- Two of these join the side walls of a wafer-frame cassette at the bottom and set their spacing; 2,000 a year.
- Datum: midway between the walls, at the level of their undersides, which stand on a machine table.
- Wall inner faces: x = ±131.25. Each wall has a seat open from below that ends at x = ±140.25. It is 16.5 wide, its roof is 4.5 above the datum and its end corners are R3.
- Each seat has two M3 threads at x = ±135.75, 4 mm either side of the seat's middle, going up to 10.5 above the datum.
- Neither this part nor its fastening may touch the table.
- The lowest frame lies 12.5 above the datum.
- The grooves in the walls must stay 277.7 apart, floor to floor, through knocks in handling.
- Washed in deionised water and blown dry.

The bar's length is critical, because its ends butt against the seats and so space the walls. I saw 16 x 4 flat bar in 6063-T6 and mill the ends to 280.5 overall, rounding the corners to 3 mm to suit the seats. The width leaves 0.5 mm of play, so the bar drops easily into its seats. That play can't be used to square the walls: as the screws tighten, their countersunk heads centre the holes on the threads. The places of the holes are therefore critical too: 271.5 apart along the bar, 4.5 from each end, and 8 apart across it.

At 4 mm thick, against a roof at 4.5, the underside stays 0.5 mm above the table. Screw heads must not use up that gap, so the four holes are countersunk from below, 6.72 across for M3 heads.

Two screws an end, 8 mm apart, also resist the walls racking out of square. The stock section needs no other machining, and its flat faces shed water.

CAD program (CadQuery, mm):

```python
"""Bottom bar. Its underside is at z = 0, which is 0.5 above the undersides of the walls."""

import cadquery as cq

WIDTH = 286.5
WALL = 12
INNER = WIDTH / 2 - WALL
M3_CLEAR = 3.4
M3_SINK = 6.72
BAR_W = 16
BAR_T = 4
BAR_LAP = 9
BAR_R = 3
BAR_HOLES = 8

bar = (
    cq.Workplane("XY")
    .box(2 * (INNER + BAR_LAP), BAR_W, BAR_T, centered=(True, True, False))
    .edges("|Z")
    .fillet(BAR_R)
    .faces("<Z")
    .workplane(origin=(0, 0, 0))
    .rarray(2 * INNER + BAR_LAP, BAR_HOLES, 2, 2)
    .cskHole(M3_CLEAR, M3_SINK, 90)
)

result = bar
```
